In a toy drone this part carries the circuit board above the battery. Datum: the drone's centre, on the tops of the bay's bosses; y forward.

- Bosses at (±17, 11) and (±17, −19.5), for 1.4 x 6 mm screws.
- Board: underside at +6.2, 0.8 mm thick, holes at (±15, 15) and (±15, −24.5). Soft rings, 5 mm outside and 2.8 mm bore, lie above and below, each squeezed to 2.7 mm. Flanged 1.4 x 6 mm screws hold them.
- A 6.2 x 4.2 mm socket hangs through at (0, −24.5).
- Cell top at −3.8; a 14 x 13 x 3 mm foam pad must press on its front half.
- Hold down a switch at (−21, −12), top −6.9, and a socket at (21, −12), top −4.9.
- Close the door's hinge seats: pegs at y = −10, |x| 15 to 17, top −12.4.
- The door's barb pushes forward at about 4 N on an edge at y = −28.7 as it snaps in.
- 100,000 a year.

Everything round the battery can be held by this one plate, so I let it do that and save screws. It is ABS, 1.1 mm thick, with two ribs 2 mm high along its sides.

Four posts rise to +3.5 and carry the lower rings. A thinner spigot goes on through ring and board to +9.7, and the screw's flange seats on it. The spigot's length, not the screwdriver, thus sets the squeeze. The posts are cored from below to keep their walls even.

Underneath, a wedge at 8° carries the pad: the cell slides in under its rear edge and squeezes its front. Two fingers reach down to the switch and the socket. Two legs end 0.1 mm over the hinge pegs.

The rear edge is notched as the door's catch, with a 1.6 mm rib behind it against bending. All of this draws straight up or down, so the mould needs no slides.

The part in build123d (millimetres):

```python
"""Board tray. Heights count from the seam of the drone's shells, 13 mm above the brief's datum on the bosses' tops; x and y are the brief's."""

import functools
import math
from build123d import *

WALL = 0.7  # the shells, in impact PP
PLATE, TRAY_T = 1.0, 1.1  # bosses in ABS, and the tray with its ribs
DRAFT = 0.6
GAP = 0.1  # between mouldings that only locate each other
SIDES = (1, -1)
PILOT = 1.1
CLEAR = 1.6
BOSS = 2.8
BELLY_Z = -26
FLOOR = BELLY_Z + WALL
BAY_TOP = -13
DOORWAY_W = 29.8
HINGE_Y = -10
HINGE_D = 2
HINGE_OUT = 2.2
HINGE_Z = FLOOR - GAP - HINGE_D / 2
DOOR_L = 20.2
LATCH_W = 14
CATCH_Y = -28.7
TRAY_SCREWS = [(x * 17, y) for x in SIDES for y in (11, -19.5)]
TRAY_W, TRAY_FRONT, TRAY_WINDOW, TRAY_RIB_X, TRAY_RIB_H, CATCH_RIB = 31, 18, (25, -20, 0.5), 13.3, 2, 1.6
TRAY_SLOT, TRAY_SLOT_AT = (9.5, 3.4), (10.6, 7)  # beside the pad
SLIDE_SWITCH_L = 8.5  # body length along the travel
SLIDE_SWITCH_W = 3.7  # body width
SLIDE_SWITCH_H = 3.5  # body height, along the lever
SWITCH = (SLIDE_SWITCH_W, SLIDE_SWITCH_L, SLIDE_SWITCH_H)  # as it lies in its pocket, lever down
POCKET_X = 21
POCKET_Y = -12
POCKET_Z = -23.4
CAMERA_SOCKET = (3.4, 5.6, 5.5)
SEATS = [(SWITCH, -1), (CAMERA_SOCKET, 1)]  # what lies in the belly's two pockets, and on which side
PAD, PAD_Y, PAD_SLOPE = (14, 13, 3), 2, 8  # soft open-cell foam, 15 kPa; the cell passes under its rear edge and squeezes its front by a third
BOARD_W = 38
BOARD_FRONT = 19
BOARD_REAR = -28.5
BOARD_T = 0.8
BOARD_Z = -6.8
BOARD_TOP, BOARD_Y = BOARD_Z + BOARD_T, (BOARD_FRONT + BOARD_REAR) / 2
BOARD_INSET = 4
DAMPER_D = 5
DAMPER_T = 3
DAMPER_SQUEEZE = 0.3
POST_TOP, SPIGOT_TOP = BOARD_Z - DAMPER_T + DAMPER_SQUEEZE, BOARD_TOP + DAMPER_T - DAMPER_SQUEEZE
CELL_SOCKET = (6.2, 4.2, 7)
CELL_SOCKET_Y = -24.5
QUADRANTS = [(1, 1), (-1, 1), (-1, -1), (1, -1)]  # signs of x and y, anticlockwise from the front right


def on_quadrants(x, y):
    """A place on the board, measured from its middle, and its three mirror images."""
    return [(sx * x, BOARD_Y + sy * y) for sx, sy in QUADRANTS]


BOARD_CORNERS = on_quadrants(BOARD_W / 2 - BOARD_INSET, BOARD_FRONT - BOARD_Y - BOARD_INSET)


def post(d, root, tip, at=(0, 0), draft=DRAFT):
    """A round boss or core pin, d across at its tip and drafted toward its root."""
    grow = abs(tip - root) * math.tan(math.radians(draft))
    plane = Plane((*at, root), x_dir=(1, 0, 0), z_dir=(0, 0, math.copysign(1, tip - root)))
    return Solid.make_cone(d / 2 + grow, d / 2, abs(tip - root), plane) if draft else Solid.make_cylinder(d / 2, abs(tip - root), plane)


def rib(x0, x1, y0, y1, root, tip, draft=DRAFT):
    """A rib or pocket with these sides at its tip, drafted toward its root."""
    grow, way = abs(tip - root) * math.tan(math.radians(draft)), math.copysign(1, tip - root)
    w, l = abs(x1 - x0), abs(y1 - y0)
    wedge = Solid.make_wedge(w + 2 * grow, abs(tip - root), l + 2 * grow, grow, grow, w + grow, l + grow)
    return wedge.moved(Pos((x0 + x1) / 2, (y0 + y1) / 2, root) * Rot(90 * way, 0, 0) * Pos(-w / 2 - grow, 0, -l / 2 - grow))


def both_sides(shapes, plane=Plane.XZ):
    return [*shapes, *(shape.mirror(plane) for shape in shapes)]


def pad_seat(inset=0.0):
    """The wedge under the tray that the cell's pad is stuck to; with inset, the hollow above it."""
    length, slope = PAD[1] + 0.5, math.tan(math.radians(PAD_SLOPE))
    block = rib(inset - PAD[0] / 2 - 0.5, PAD[0] / 2 + 0.5 - inset, PAD_Y, PAD_Y + length - inset, BAY_TOP + TRAY_T / 2 + inset, BAY_TOP - length * slope)
    return block.split(Plane((0, PAD_Y, BAY_TOP + inset), z_dir=(0, slope, 1)))


@functools.cache
def make_board_tray():
    rear, finger, top = HINGE_Y - DOOR_L - 0.6, POCKET_X - 0.6, BAY_TOP + TRAY_T
    with BuildPart() as tray:
        with BuildSketch(Plane.XY.offset(BAY_TOP)):
            with Locations((0, (rear + TRAY_FRONT) / 2)):
                RectangleRounded(TRAY_W, TRAY_FRONT - rear, 1.5)
            with Locations((0, POCKET_Y)):
                RectangleRounded(2 * finger + 0.2, 7, 1)
            with Locations(*TRAY_SCREWS, *BOARD_CORNERS):
                Circle(DAMPER_D / 2 + 0.3)
            with Locations((0, (TRAY_WINDOW[1] + TRAY_WINDOW[2]) / 2)):
                RectangleRounded(TRAY_WINDOW[0], TRAY_WINDOW[2] - TRAY_WINDOW[1], 2, mode=Mode.SUBTRACT)
            with Locations(*[(side * TRAY_SLOT_AT[0], TRAY_SLOT_AT[1]) for side in SIDES]):
                SlotOverall(*TRAY_SLOT, rotation=90, mode=Mode.SUBTRACT)
            with Locations((0, CELL_SOCKET_Y)):
                RectangleRounded(CELL_SOCKET[0] + 1.2, CELL_SOCKET[1] + 1.2, 0.5, mode=Mode.SUBTRACT)
            with Locations((0, CATCH_Y)):
                Rectangle(LATCH_W + 2, 4, align=(Align.CENTER, Align.MAX), mode=Mode.SUBTRACT)
            with Locations(*TRAY_SCREWS):
                Circle(CLEAR / 2, mode=Mode.SUBTRACT)
        extrude(amount=TRAY_T)
        add(both_sides([rib(TRAY_RIB_X, TRAY_RIB_X + TRAY_T, BOARD_CORNERS[-1][1], BOARD_CORNERS[0][1], top, top + TRAY_RIB_H)], Plane.YZ))
        add(rib(-TRAY_RIB_X, TRAY_RIB_X, CATCH_Y + 0.05, CATCH_Y + 0.05 + TRAY_T, BAY_TOP, BAY_TOP - CATCH_RIB))  # stiffens the door's catch
        add([post(DAMPER_D + 0.2, top, POST_TOP, at) for at in BOARD_CORNERS])
        add([post(BOSS - GAP, POST_TOP, SPIGOT_TOP, at) for at in BOARD_CORNERS])
        add(pad_seat())
        for size, way in SEATS:  # fingers that take the push on the switch and on the camera's socket
            add(rib(way * finger, way * (finger - TRAY_T), POCKET_Y - 2.5, POCKET_Y + 2.5, BAY_TOP, POCKET_Z + size[2] + GAP))
        leg = rib(DOORWAY_W / 2 + 0.1, DOORWAY_W / 2 + HINGE_OUT, HINGE_Y - 0.6, HINGE_Y + 0.6, BAY_TOP, HINGE_Z + HINGE_D / 2 + GAP)
        add(both_sides([leg], Plane.YZ))  # keep the door's pegs in their seats
        add([post(DAMPER_D + 0.2 - 2 * PLATE, BAY_TOP, POST_TOP - PLATE, at) for at in BOARD_CORNERS], mode=Mode.SUBTRACT)
        add([pad_seat(TRAY_T), *(post(PILOT, BAY_TOP, SPIGOT_TOP, at, 0) for at in BOARD_CORNERS)], mode=Mode.SUBTRACT)
    return tray.part


result = make_board_tray()
```
